- A DC isolator is a stack of moulded insulating decks, clamped by two long M4 steel screws. The screws are earthed; the decks hold contacts at up to 1,100 V.
- The stack is 79 long from the metal mechanism's lid to the outer face of the end cap, with six joints between its pieces along each screw. Air in those joints could lead a flashover to the screw.
- Each deck has a 5.6 hole round the screw's axis.
- The part must cover the screw past every joint and line the decks up with one another.
- The screw's clamping force has to stay on the decks.
- Hot gas from the arc chambers is near.
- 40,000 a year: one on each of two screws.

A continuous tube covers all six joints at once. Separate collars on the decks would only move the gaps.

There is 0.8 between an M4 screw and the wall of a 5.6 hole, so the tube must be thin, stiff and a good insulator. Glass-epoxy tube does this and stands heat better than a thin thermoplastic one. It is a stock section, so it is only sawn to length.

The outside is 5.5, which leaves 0.1 of play in the decks and makes the tube their common dowel. A wall of 0.7 gives a bore of 4.1, just free on the screw.

The length is 78.6, which is 0.4 less than the stack and leaves that much of the screw bare at the ends. If the tube were as long as the stack or longer, it would take the screw's force and leave the decks loose.

The model, in build123d:

```python
"""Long tie sleeve. Insulates a tie screw from the joints between the decks, and lines the decks up."""

from build123d import *

SWITCH_POLES = (6, 4)
MECHANISM_H = 25
LID_T = 3
DISC_T = 3.2
END_PLAY = 0.2
WHEEL_Z, STACK_Z = MECHANISM_H - END_PLAY - DISC_T, MECHANISM_H + LID_T
DECK_H = 12
CAP_H = 7
TIE_SLEEVE = (5.5, 0.7)
SHAFT_LENGTHS, SLEEVE_LENGTHS = ([poles * DECK_H + more for poles in SWITCH_POLES] for more in (STACK_Z - WHEEL_Z - 2 * END_PLAY, CAP_H - 2 * END_PLAY))


def circles(diameter, spots=((0, 0),), on=Plane.XY):
    with BuildSketch(on) as sketch:
        with Locations(*spots):
            Circle(diameter / 2)
    return sketch.sketch


length = SLEEVE_LENGTHS[0]

diameter, wall = TIE_SLEEVE
with BuildPart() as sleeve:
    extrude(circles(diameter), length)
    Hole(diameter / 2 - wall)

result = sleeve.part
```
